Cardboard dust must be kept off the gear rack of a floor track, and on the opposite side of the track the same part has to carry a sliding cable chain of about 41 N/m. It lies on a 12 mm thick upright wall, 3460 mm long; from the wall's centreline and top edge, the rack lies 44 to 84 mm inward, and the chain is centred 66 mm inward with its underside 9 mm up, on a 3 mm glide strip. Moving parts pass 99 mm inward, 62 mm outward and 9 mm above, and a 6 mm zeroing pin must stand 46 mm inward, 120 mm from one end. At the other end the rack runs on 88 mm past the wall. The yearly need is 600.

Chain height less glide strip leaves exactly 6 mm, so this is a strip of 6 mm S235 plate, cut 142 mm wide, as flat bar comes only 140 or 150 mm wide. Bent sheet would be lighter but less flat under the chain.

It reaches 96 mm inward, over the full width of rack and glide strip, and stays 3 mm clear of what passes there. At the pin, the strip slopes off from the wall's end. The same at the other end would leave the last 79 mm of rack open to dust, so there it runs on 90 mm past the wall, 2 mm beyond the rack, before it slopes. Outward it reaches 46 mm. The chain bends the overhang with only about 41 N × 60 mm = 2.5 Nm on each metre.

Nine M5 screws, 400 mm apart, hold it to the wall's edge. Their heads are countersunk, because parts pass just above. Both ends slope at 30°, so that nothing sliding on from outside meets a square edge. Below, each slope ends in a flat 1 mm high, as it would otherwise run out in a 30° knife edge that can cut a hand. The pin is pressed into a plain 6 mm hole. Turned end for end, one part serves both sides; on the chain's side the longer end has nothing to cover.

The model, in build123d:

```python
"""Cover strip.

x = 0 is the middle of the wall's length, y = 0 the track's centreline, 346 mm inward from the wall's, and z = 0 the wall's top edge.
The sizes for A1 to A6 belong to an arm that rides on the track, and do not shape this part.
"""

import math
from types import SimpleNamespace as Sizes
from build123d import *

BEAM_MID = 1110
BEAM_LENGTH = 3460
WEB = Sizes(y=346, z=265, t=12, h=115, slot=(190, 26), slots=(-1410, -770, 0, 770, 1410))
STRIP = Sizes(inner=250, outer=392, z=380, t=6, beyond=90, blunt=1)  # one end runs on past the wall, to cover the rack; both slopes end in a flat, not in a knife edge
STRIP_SCREWS, STRIP_SINK = [400 * k for k in range(-4, 5)], 11.2
RAMP = 60
MAIN_GEAR = Sizes(body=396, flange=486, circle=452, screw=16, seat=(60, 90), hub=356, head=44, length=120, bore=60, crank=100, journal=40,
                  module=2, teeth=(20, 80), pins=52, groups=[(20, 160, (-17.25, -5.75, 5.75, 17.25))], pinion=202)
A1_FACE = 480  # carrier face of the A1 reducer
FINGER = Sizes(inner=250, outer=288, half=8, low=393, gauge=278)
A3_STOP = Sizes(inner=147, outer=182, span=(-28, 28), t=34, head=21, pad=(33, 32, 10), lug=(153, 179), top=158)
WRIST = Sizes(half=86, nose=95, fork=97, side=118, block=(-304, -160), wall=-301, room=64, cap=112, cap_circle=126, plugs=-229)
SWING = Sizes(r=93, nose=174, end=195, output=184, room=66, floor=-64, plugs=(120, 240), nose_plug=108)
FLANGE = Sizes(d=200, t=12, circle=160, recess=100, hub=122, dowel=(24, 0))  # ISO 9409-1-160-6-M10
NOTCH_PIN = Sizes(d=6, length=16, hole=18)
TRACK_NOTCH = 4
TRACK_GAUGE, A2_GAUGE, A3_GAUGE = (-500, 300), Sizes(angle=55, notch=-30, z=125), Sizes(r=165, angle=205, notch=-15)
A4_GAUGE, A5_GAUGE, A6_GAUGE = Sizes(r=117, t=10, half=22, notch=-60), Sizes(proud=9, ear=16), 188
CLEAR = {3: 3.4, 4: 4.5, 5: 5.5, 6: 6.6, 8: 9, 10: 11, 12: 13.5, 16: 17.5, 20: 22, 24: 26}
ADD = Mode.ADD
CUT = Mode.SUBTRACT
TOP = Plane.XY
SIDE = Plane.XZ
MIDDLE = [(0, 0)]


def polar(r, angle, about=(0, 0)):
    return about[0] + r * math.cos(math.radians(angle)), about[1] + r * math.sin(math.radians(angle))


def outline(points):
    """A closed sketch through corners (x, y), or (x, y, radius) where one is rounded."""
    if sum(a[0] * b[1] - a[1] * b[0] for a, b in zip(points, [*points[1:], points[0]])) < 0:
        points = points[::-1]
    with BuildSketch() as sketch:
        Polygon(*[p[:2] for p in points], align=None)
        for x, y, *radius in points:
            if radius and radius[0]:
                fillet(sketch.vertices().sort_by_distance((x, y, 0))[0], radius[0])
    return sketch.sketch


def circles(d, points=MIDDLE):
    with BuildSketch() as sketch:
        with Locations(*points):
            Circle(d / 2)
    return sketch.sketch


def prism(sketch, a, b, on=TOP, mode=ADD):
    extrude(on.offset(min(a, b)) * sketch, abs(b - a), dir=on.z_dir, mode=mode)


def rounds(d, a, b, points=MIDDLE, on=TOP, mode=ADD):
    prism(circles(d, points), a, b, on, mode)


def holes(d, a, b, points=MIDDLE, on=TOP):
    rounds(d, a, b, points, on, CUT)


def notch_hole(axis):
    holes(NOTCH_PIN.d, 0, -NOTCH_PIN.hole, on=NOTCHES[axis])


def radial(r, angle, z, about=(0, 0), on=TOP):
    """A face that looks outward from the axis of `on`; its x runs round that axis."""
    return Plane(on.location * Plane((*polar(r, angle, about), z), x_dir=(*polar(1, angle + 90), 0), z_dir=(*polar(1, angle), 0)).location)


CASE_SEAT, CHEEK_MID = A1_FACE - MAIN_GEAR.seat[1], -(WRIST.fork + WRIST.side) / 2
NOTCHES = {"track": Plane((TRACK_GAUGE[0] - BEAM_MID, TRACK_GAUGE[1], STRIP.t + TRACK_NOTCH)), "A1": Plane((0, FINGER.gauge, CASE_SEAT)), "A2": radial(MAIN_GEAR.flange / 2, A2_GAUGE.notch, A2_GAUGE.z),
           "A3": Plane((*polar(A3_GAUGE.r, A3_GAUGE.notch), A3_STOP.t), x_dir=(*polar(1, A3_GAUGE.notch + 90), 0), z_dir=(0, 0, 1)),
           "A4": Plane((WRIST.block[0], *polar(A4_GAUGE.r, A4_GAUGE.notch)), x_dir=(0, *polar(1, A4_GAUGE.notch + 90)), z_dir=(-1, 0, 0)),
           "A5": radial(WRIST.nose + A5_GAUGE.proud, -90, CHEEK_MID), "A6": radial(FLANGE.hub / 2, 90, A6_GAUGE - SWING.output)}


def ramp(t):
    """How far the lead-in runs at the end of a bar of this thickness."""
    return t * math.tan(math.radians(RAMP))


end, slope = BEAM_LENGTH / 2, ramp(STRIP.t - STRIP.blunt)
rack_end = end + STRIP.beyond
with BuildPart() as part:
    prism(outline([(-end - slope, 0), (rack_end + slope, 0), (rack_end + slope, STRIP.blunt), (rack_end, STRIP.t), (-end, STRIP.t), (-end - slope, STRIP.blunt)]), -STRIP.inner, -STRIP.outer, SIDE)
    with Locations(*[(x, WEB.y, STRIP.t) for x in STRIP_SCREWS]):
        CounterSinkHole(CLEAR[5] / 2, STRIP_SINK / 2, counter_sink_angle=90)
    notch_hole("track")

result = part.part
```
